This hub drives a scrubber's brush and lets the user fit it by hand: push up, twist, done. Heights are from the floor.

- Shaft: 19.96 mm diameter, end at 28, with a 6 x 6 x 16 mm key centred at 37. An M8 screw with a 28 mm washer clamps the hub from below against a sleeve at 45. Nothing may stand above 45.
- Brush plate: 2.5 mm thick, lying from 38 to 40.5 at work. Its 44 mm centre hole opens into three gaps out to radius 35.5, which leave three tongues of 28°.
- Screw heads on the plate begin at radius 49.
- Torque up to 27 N m, anticlockwise seen from above; 250 N of weight presses on the brush.
- The brush must centre itself, lock within 100° of twist, and stay on when the machine is lifted.
- Wet, gritty; 1,500 a year.

The hub does three jobs at three levels. Wings at 40.5, out to radius 44, press the weight onto the plate. Lugs of 50° below, out to radius 34, pass through the gaps and carry the brush when the machine is lifted. A 10° stop joins each lug to its wing and drives a tongue.

At 27 N m each stop pushes with 27 / (3 x 0.028) = 320 N, about 11 MPa on the tongue's edge. The stops allow 82° of twist.

The lug tops lie 1.3 mm below the plate. When the brush hangs, its tongues drop behind lips 0.7 mm high and can't turn back. Between wing and lip, 3.1 mm lets the 2.5 mm plate through.

A coned nose, growing from 34 to 42 mm diameter, guides the brush to centre.

These small, stepped shapes suit investment casting in steel. Only the faces, bore and keyway are machined, and zinc plating protects it.

The part in OpenSCAD (millimetres):

```openscad
// Drive hub.

$fn = 96;

DRAFT = 2;
BEARING_BORE = 20;
KEY_W = 6;
HUB_KEYWAY = 12.8;
HUB_Z = 27;
HUB_TOP = 45;
HUB_R = 21;
HUB_NOSE_R = 17;
LUG_R = 34;
WING_R = 44;
LUG_Z = 31;
LUG_ARC = 50;
STOP_ARC = 10;
LIP_ARC = 9;
WING_ARC = 60;
LUG_DROP = 1.3;
LIP_H = 0.7;
CLUTCH_Z = 38;
CLUTCH_T = 2.5;
eps = 0.01;

function polar(r, angle) = [r * cos(angle), r * sin(angle)];

module sector(r, start, arc) {
    polygon(concat([[0, 0]], [for (a = [0:arc]) polar(r, start + a)]));
}

// extrudes a convex outline that narrows by DRAFT on its way up
module drafted(h) {
    hull() {
        linear_extrude(eps) children();
        translate([0, 0, h - eps])
            linear_extrude(eps) offset(delta = -h * tan(DRAFT)) children();
    }
}

LUG_TOP = CLUTCH_Z - LUG_DROP;
WING_Z = CLUTCH_Z + CLUTCH_T;

module hub_casting() {
    // its nose centres the brush
    rotate_extrude()
        polygon([
            [0, HUB_Z], [HUB_NOSE_R, HUB_Z], [HUB_R - 0.2, LUG_Z - 0.3], [HUB_R, LUG_TOP],
            [HUB_R, WING_Z], [HUB_R - 0.2, HUB_TOP], [0, HUB_TOP]
        ]);

    for (at = [0, 120, 240]) {
        // a lug carries the brush when the machine is lifted
        translate([0, 0, LUG_TOP])
            mirror([0, 0, 1])
                drafted(LUG_TOP - LUG_Z) sector(LUG_R, at, LUG_ARC);

        // its stop drives the clutch plate
        translate([0, 0, LUG_TOP])
            linear_extrude(WING_Z - LUG_TOP + eps / 2) sector(LUG_R, at, STOP_ARC);

        // the plate's tongue drops behind its lip, and can't twist back until it is pushed up
        translate([0, 0, LUG_TOP])
            linear_extrude(LIP_H) sector(LUG_R, at + LUG_ARC - LIP_ARC, LIP_ARC);

        // a wing puts the machine's weight on the plate
        translate([0, 0, WING_Z])
            drafted(HUB_TOP - WING_Z) sector(WING_R, at + STOP_ARC - WING_ARC, WING_ARC);
    }
}

difference() {
    hub_casting();
    cylinder(d = BEARING_BORE, h = HUB_TOP + 1);
    translate([0, -KEY_W / 2, 0])
        cube([HUB_KEYWAY, KEY_W, HUB_TOP + 1]);
}
```
